This plate is the floor of a small quadcopter's body. It lies on the four arms and carries the electronics. Positions are in mm from the body's middle, x sideways and y aft.

- Arm screws, M3, come from below at (±17.8, ±25.4) and (±5.7, ±16.4).
- Board stack screws, M3, come from below at (±15.25, ±15.25), and a tail standoff's screw at (0, 69).
- All these screws must find a thread here; no spanner reaches the top once the boards are in.
- The video unit, 28 mm wide and 30 mm long, is centred at (0, 47). It takes M2 screws from below on a 20 mm square; a 25.5 mm square is wanted as a spare.
- Two upright webs, 2.5 mm thick, enter from below at x = ±19.45 with tabs 12 mm long.
- Full thrust bends the body by 2.8 N m, both sideways and fore and aft. This plate takes half.
- Bare boards and wires lie just above it.
- 400 a year.

Thirteen screws need threads that nobody can hold from above, so I press an M3 nut into a 4.2 mm hole at each place.

The plate is 2.5 mm phenolic laminate, routed from sheet. It insulates, which matters under bare boards, and needs no tooling. The weakest section between the arms runs crosswise through the middle, where a hole and the web slots leave 32 mm. Half the bending moment gives 1,400 / (32 × 2.5² / 6) = 42 MPa there, within the laminate's strength.

The outline is 49 mm at its widest and 107 mm long, and narrows to a tail under the video unit. Both M2 patterns are drilled 2.2 mm, with a 10 × 14 mm lightening window between them and an 8 mm one at the middle.

The web slots are 2.7 mm wide with round ends. Their straight part is 12.2 mm long, so a square-cornered 12 mm tab drops in. That leaves 2 mm of plate outside each slot. A 12 mm tie slot lies near the front edge.

CAD program (build123d, mm):

```python
"""Mid plate."""

import math
from build123d import *

REACH = 117.5  # middle to motor axis: a 235 diagonal
PLATE = 2.5
M2_HOLE = 2.2
NUT_HOLE = 4.2
POST, TAIL_POST = (17.8, 25.4), (0, 69)
STACK = 30.5  # standard flight stack pattern, M3
FIT = 0.2  # play of a tab in its slot
MID_HALF = [(24.5, -32.5, 7), (22.8, -15, 20), (22.8, 15, 20), (25, 30, 6), (16.3, 36, 8), (15.2, 64.5, 4), (0, 76, 5)]
TIE_SLOT_Y, TIE_SLOT = -29, (12, 2.5)
CENTRE_HOLE, TAIL_WINDOW = 8, (10, 14)  # lightening holes
ROOT_SCREW = (-15, 1.3)
WEB_X = 18.2
WEB_TAB = 12
VTX_Y = 47
VTX_PATTERNS = (20, 25.5)


def outline(corners):
    """A face through corners (x, y, radius), each rounded."""
    spots, arcs = [Vector(c[0], c[1]) for c in corners], []
    for k, (here, corner) in enumerate(zip(spots, corners)):
        back, on = (spots[k - 1] - here).normalized(), (spots[(k + 1) % len(spots)] - here).normalized()
        half, radius = math.acos(back.dot(on)) / 2, corner[2]
        run = radius / math.tan(half)
        arcs.append((here + back * run, here + (back + on).normalized() * radius * (1 / math.sin(half) - 1), here + on * run) if radius else (here,))
    edges = []
    for arc, following in zip(arcs, arcs[1:] + arcs[:1]):
        if len(arc) == 3:
            edges.append(Edge.make_three_point_arc(*arc))
        if (following[0] - arc[-1]).length > 1e-6:
            edges.append(Edge.make_line(arc[-1], following[0]))
    face = Face(Wire(edges))
    return face if face.normal_at().Z > 0 else -face


def flipped(corners):
    return [(-x, y, r) for x, y, r in reversed(corners)]


def whole(half):
    return half + [c for c in flipped(half) if c[0]]


def four(x, y):
    return [(x, -y), (-x, -y), (-x, y), (x, y)]


MOTOR_XY = REACH / math.sqrt(2)
SHANK_ANGLE = math.degrees(math.atan2(MOTOR_XY - POST[1], MOTOR_XY - POST[0]))


def on_shank(along, across=0):
    """A place on the rear left arm, from its standoff; across is toward the centre line."""
    spot = Vector(*POST) + Vector(along, across).rotate(Axis.Z, SHANK_ANGLE)
    return spot.X, spot.Y


POSTS, ROOT_SCREWS, STACK_SCREWS = four(*POST), four(*on_shank(*ROOT_SCREW)), four(STACK / 2, STACK / 2)
PRESS_NUTS = POSTS + ROOT_SCREWS + STACK_SCREWS + [TAIL_POST]
VTX_HOLES = [(x, VTX_Y + y) for size in VTX_PATTERNS for x, y in four(size / 2, size / 2)]
WEB_SLOTS = [(side * (WEB_X + PLATE / 2), 0) for side in (1, -1)]
SLOT_W = PLATE + FIT

with BuildPart() as plate:
    extrude(outline(whole(MID_HALF)), PLATE)
    with BuildSketch():
        Circle(CENTRE_HOLE / 2)
        with Locations(*PRESS_NUTS):
            Circle(NUT_HOLE / 2)
        with Locations(*VTX_HOLES):
            Circle(M2_HOLE / 2)
        with Locations(*WEB_SLOTS):
            SlotCenterToCenter(WEB_TAB + FIT, SLOT_W, rotation=90)
        with Locations((0, TIE_SLOT_Y)):
            SlotOverall(*TIE_SLOT)
        with Locations((0, VTX_Y)):
            RectangleRounded(*TAIL_WINDOW, 3)
    extrude(amount=PLATE, mode=Mode.SUBTRACT)

result = plate.part
```
